A robot's carriage needs a box for its signal board and air manifold. It bolts to a vertical plate with M5 threads at x = -45 and 25, z = 42 and 99 mm; lengths y run rearward from that plate. The plate ends at z = 105, and two 3 mm sensor leads come through it by a 10 mm hole at x = -12, z = 40. A flat cable loom, 110 mm wide, rises from below at x = 22, y = 80. Fourteen lines leave on the left, spread over y = 38 to 151 and z = 32 to 85. Inside go a 100 x 130 mm board and a 20 x 76 mm manifold. A plastic cover hangs on the right side, x = 81, by M4 screws at y = 140 and 295, z = 30 and 100. Loaded, it all weighs about 7 kg and rides along at 1.5 m/s. The shop is oily and dusty. 300 a year.

At 300 a year, folded sheet steel needs no tool, and it can be earthed. In 2 mm sheet the box is 166 wide, 335 long and 113 deep, open at the top so that the board can be reached from above.

The front wall carries everything. Its two rows of M5 are 57 mm apart, and 7 kg at half the length pulls with 69 · 0.168 / 0.057 = 203 N on the upper pair, which is little.

Floor and left wall have windows of 24 x 116 and 134 x 59 mm with 5 mm corners, sized for rubber entry plates that keep dust out. The front wall's 10 mm hole meets the plate's; a plain bush there, 8 mm in bore, would stay open round the two 3 mm leads and let dust in, so it is filled with silicone once they are through. The silicone is a neutral-cure one, which gives off no acid to attack the steel or the board; to change a sensor, it is cut out and put in afresh. The walls stop 5 mm short of each corner so that the bends do not collide; separate angles are welded in to close the gaps.

Thin sheet holds no thread, so the lid, the board, the manifold and the earth stud get holes sized for clinched nuts and standoffs.

The part in FreeCAD (millimetres):

```python
"""Junction box. x and z are the brief's; the face of the plate that it bolts to, the brief's y = 0, lies at y = 105."""

import FreeCAD as App
import Part
from FreeCAD import Vector

X, Y, Z = Vector(1, 0, 0), Vector(0, 1, 0), Vector(0, 0, 1)
CLEAR = {3: 3.4, 4: 4.5, 5: 5.5, 6: 6.6, 8: 9, 10: 11, 12: 13.5}
CLINCH_HOLE = 5.4
KICK_X, KICK_Y = (-80, 61), (-858, 95)
KICK_W = 40
TIE_T = 10
COVER_X = KICK_X[1] + KICK_W / 2
TAIL_RIB_Y = (245, 400)
RIB_SCREW_Z = (30, 100)
BOX_T, BEND_R = 2, 2
JUNCTION_BOX = dict(x=(-85, COVER_X), y=(KICK_Y[1] + TIE_T, 440), z=(17, 130))
JUNCTION_BOX_SCREWS = [(x, z) for x in (-45, 25) for z in (42, 99)]
SIDE_WINDOW, SIDE_WINDOW_AT, FLOOR_WINDOW, FLOOR_WINDOW_X, WINDOW_R, JUNCTION_EARTH = (134, 59), (194, 58.5), (24, 116), 22, 5, (-20, 272)
BOARD_AT = (-27, 352)
STANDOFF_D = 4.2
BOARD_HOLES = [(x, y) for x in (-45, 45) for y in (-60, 60)] + [(-45, -15), (-45, 15), (45, 0)]
MANIFOLD_AT = (48, 330)
LEAD_HOLE = (-12, 40)
LID_LIP, LID_SCREWS = 22, 35
TRAVERSE_CHAIN_Y = 185


def flat(points, z):
    return [(x, y, z) for x, y in points]


def both(half):
    return -half, half


def drill(normal, points, d, depth):
    """Drills at places on a face, the normal out of the face."""
    return [Part.makeCylinder(d / 2, depth, Vector(*point), -normal) for point in points]


def window(centre, size):
    """A cutter through the sheet, its corners rounded."""
    block = Part.makeBox(*size, Vector(*centre) - Vector(*size) / 2)
    corners = [e for e in block.Edges if abs(e.Length - BOX_T) < 1e-6]
    return block.makeFillet(WINDOW_R, corners)


def rounded_block(width, length, low, high, radius):
    """A block about the z axis, its lower edges along y rounded."""
    block = Part.makeBox(width, length, high - low, Vector(-width / 2, -length / 2, low))
    edges = [e for e in block.Edges if abs(e.CenterOfMass.z - low) < 1e-6 and abs(e.CenterOfMass.y) < 1e-6]
    return block.makeFillet(radius, edges)


def folded(width, length, high):
    """A strip bent to a channel along y, open to +z."""
    outside = rounded_block(width, length, 0, high, BEND_R + BOX_T)
    inside = rounded_block(width - 2 * BOX_T, length, BOX_T, high, BEND_R)
    return outside.cut(inside)


BOARD_SCREWS = [(BOARD_AT[0] + x, BOARD_AT[1] + y) for x, y in BOARD_HOLES]
MANIFOLD_SCREWS = [(MANIFOLD_AT[0], MANIFOLD_AT[1] + y) for y in both(32)]


def tray(width, length, high):
    """A sheet box open to +z, about the middle of its floor's underside; angles close its corners."""
    corner = BOX_T + BEND_R + 1
    sides = folded(width, length - 2 * corner, high)
    ends = folded(length, width - 2 * corner, high).rotated(Vector(0, 0, 0), Z, 90)
    return sides.fuse(ends).removeSplitter()


def box_size(box):
    return [box[k][1] - box[k][0] for k in "xyz"]


def box_middle(box):
    return Vector(*(sum(box[k]) / 2 for k in "xyz"))


(left, right), (front, rear), (bottom, top) = (JUNCTION_BOX[k] for k in "xyz")
middle = box_middle(JUNCTION_BOX)
box = tray(*box_size(JUNCTION_BOX)).translated(Vector(middle.x, middle.y, bottom))

cuts = drill(-Y, [(x, front, z) for x, z in JUNCTION_BOX_SCREWS], CLEAR[5], BOX_T)
cuts += drill(-Y, [(LEAD_HOLE[0], front, LEAD_HOLE[1])], 10, BOX_T)  # its bush is filled with silicone round the sensor leads
cuts.append(window((FLOOR_WINDOW_X, TRAVERSE_CHAIN_Y, bottom + BOX_T / 2), (*FLOOR_WINDOW, BOX_T)))  # the loom comes up here
cuts.append(window((left + BOX_T / 2, *SIDE_WINDOW_AT), (BOX_T, *SIDE_WINDOW)))  # and fourteen lines leave here
cuts += drill(-Z, flat(BOARD_SCREWS, bottom), STANDOFF_D, BOX_T)
cuts += drill(-Z, flat(MANIFOLD_SCREWS + [JUNCTION_EARTH], bottom), CLINCH_HOLE, BOX_T)
cuts += drill(X, [(right, y, z) for y in TAIL_RIB_Y for z in RIB_SCREW_Z], CLEAR[4], BOX_T)
for way, y in ((-Y, front), (Y, rear)):
    cuts += drill(way, [(middle.x + d, y, top - LID_LIP / 2) for d in both(LID_SCREWS)], CLINCH_HOLE, BOX_T)

result = box.cut(cuts).removeSplitter()
Part.show(result)
```
